One of the main beams of a lifting drone: a motor hangs at each end, and two lower beams cross beneath it. Datum: the beam's middle, x along it, y toward the aircraft's centre, z up. Everything repeats at −x.

- Motor mounts slide over the ends: opening 75.7 × 80.7 mm, closed at x 1406.5. M5 screws enter both sides at x 1338 and 1392, z 0. A 23 × 10 mm lead bush stands in the mount's floor at x 1401.
- 10 mm sleeves pass upright at x 0, 115, 251, 391 and 474 (y 0), 602 and 648 (y ±23), and 495.2 (y 21.2); crosswise at x 567.6 and 682.4, z −14.
- Grommets for 25 mm holes: on top at x 1170 and 1260; inner side at x 60, z 8.
- Loads: 330 N up at x 1365, 190 N at 625; down at 115.
- Outdoors; light and cheap; 40 a year.

The mounts fix the outside at 75 × 80 mm, so the wall and the material are what remain to choose. The beam bends most at x 115: 330 N × 1250 mm + 190 N × 510 mm = 509 N m. With two 10.1 mm holes in that section the modulus is about 8,100 mm³, and the stress 63 MPa.

A 1.2 mm wall, 72.6 mm wide, buckles at about 3.6 × 69,000 × (1.2/72.6)² = 68 MPa, so buckling sets the wall rather than strength, and the thin margin needs a load test. The beam weighs 2.7 kg. Carbon tube would be lighter but dearer, so I take 6063-T6 tube, sawn to 2812 mm, drilled in a jig and painted.

Sleeve holes go through both walls. Grommet and screw holes pierce one wall only, to keep section. At each end a 25 mm notch in the floor, open to the end, lets the beam slide in over the lead bush.

The part in CadQuery (millimetres):

```python
"""Upper beam."""

import math
import cadquery as cq

BEAM_OFFSET = 625
MOTOR_REACH = 1365
BEAM_W, BEAM_H, BEAM_R = 75, 80, 3.5
TUBE_WALL = 1.2
BEAM_END = 41  # past the motor's axis
BEAM_L = 2 * (MOTOR_REACH + BEAM_END)
CROSS_T, CROSS_L = 5, 156
NODE_PITCH = 46
SLEEVE_HOLE = 10.1
GROMMET_HOLE = 25
ENTRY_X, ENTRY_Z = 60, 8  # where an arm's leads enter its beam
CHEEK_RIB = 3
CHEEK_BAYS = 4
CHEEK_PITCH = (CROSS_L - CHEEK_RIB) / CHEEK_BAYS
CHEEK_BOLT_X, CHEEK_BOLT_Z = 1.5 * CHEEK_PITCH, 31
MOUNT_POST_X = 27
BUSH_NOTCH_X = 38
BUSH_NOTCH_D = 25
ESC_X = -150
ESC_PORTS = (ESC_X - 45, ESC_X + 45)
STACK_X = 321
HANGER_BOLT_X = 70
RAIL_X = 115
SHELL_BOLT_X = 474
PIN_REACH = 30
PIN_OFFSET = round(PIN_REACH * math.cos(math.radians(45)), 1)
CLEAR = {3: 3.4, 4: 4.5, 5: 5.5, 6: 6.6, 10: 11}
SIGNS = (-1, 1)

top, side = BEAM_H / 2, BEAM_W / 2
upper_face = cq.Workplane("XY", origin=(0, 0, top))
lower_face = cq.Workplane("XY", origin=(0, 0, -top))
inner_face = cq.Workplane("XZ", origin=(0, side, 0))  # +y is the beam's inner side

upright = [BEAM_OFFSET + i * NODE_PITCH / 2 for i in SIGNS]
centred = [STACK_X + i * HANGER_BOLT_X for i in SIGNS] + [RAIL_X, SHELL_BOLT_X]

sleeves = [(0, 0)]
for s in SIGNS:
    sleeves += [(s * x, j * NODE_PITCH / 2) for x in upright for j in SIGNS]
    sleeves += [(s * x, 0) for x in centred]
    sleeves += [(s * (SHELL_BOLT_X + PIN_OFFSET), PIN_OFFSET)]

cheek_bolts = [(s * BEAM_OFFSET + i * CHEEK_BOLT_X, CHEEK_BOLT_Z - CROSS_T - top) for s in SIGNS for i in SIGNS]
mount_posts = [(s * (MOTOR_REACH + i * MOUNT_POST_X), 0) for s in SIGNS for i in SIGNS]
esc_ports = [(s * (MOTOR_REACH + x), 0) for s in SIGNS for x in ESC_PORTS]
entries = [(s * ENTRY_X, ENTRY_Z) for s in SIGNS]
bush_notches = [(s * (MOTOR_REACH + BUSH_NOTCH_X), 0) for s in SIGNS]

bore = (
    cq.Workplane("XY")
    .box(BEAM_L, BEAM_W - 2 * TUBE_WALL, BEAM_H - 2 * TUBE_WALL)
    .edges("|X")
    .fillet(BEAM_R - TUBE_WALL)
)
beam = cq.Workplane("XY").box(BEAM_L, BEAM_W, BEAM_H).edges("|X").fillet(BEAM_R).cut(bore)

# holes through both walls
beam = beam.copyWorkplane(upper_face).pushPoints(sleeves).circle(SLEEVE_HOLE / 2).cutBlind(-BEAM_H)
beam = beam.copyWorkplane(inner_face).pushPoints(cheek_bolts).circle(SLEEVE_HOLE / 2).cutBlind(BEAM_W)
beam = beam.copyWorkplane(inner_face).pushPoints(mount_posts).circle(CLEAR[5] / 2).cutBlind(BEAM_W)

# holes through one wall
beam = beam.copyWorkplane(upper_face).pushPoints(esc_ports).circle(GROMMET_HOLE / 2).cutBlind(-TUBE_WALL)
beam = beam.copyWorkplane(inner_face).pushPoints(entries).circle(GROMMET_HOLE / 2).cutBlind(TUBE_WALL)
beam = beam.copyWorkplane(lower_face).pushPoints(bush_notches).circle(BUSH_NOTCH_D / 2).cutBlind(TUBE_WALL)

result = beam
```
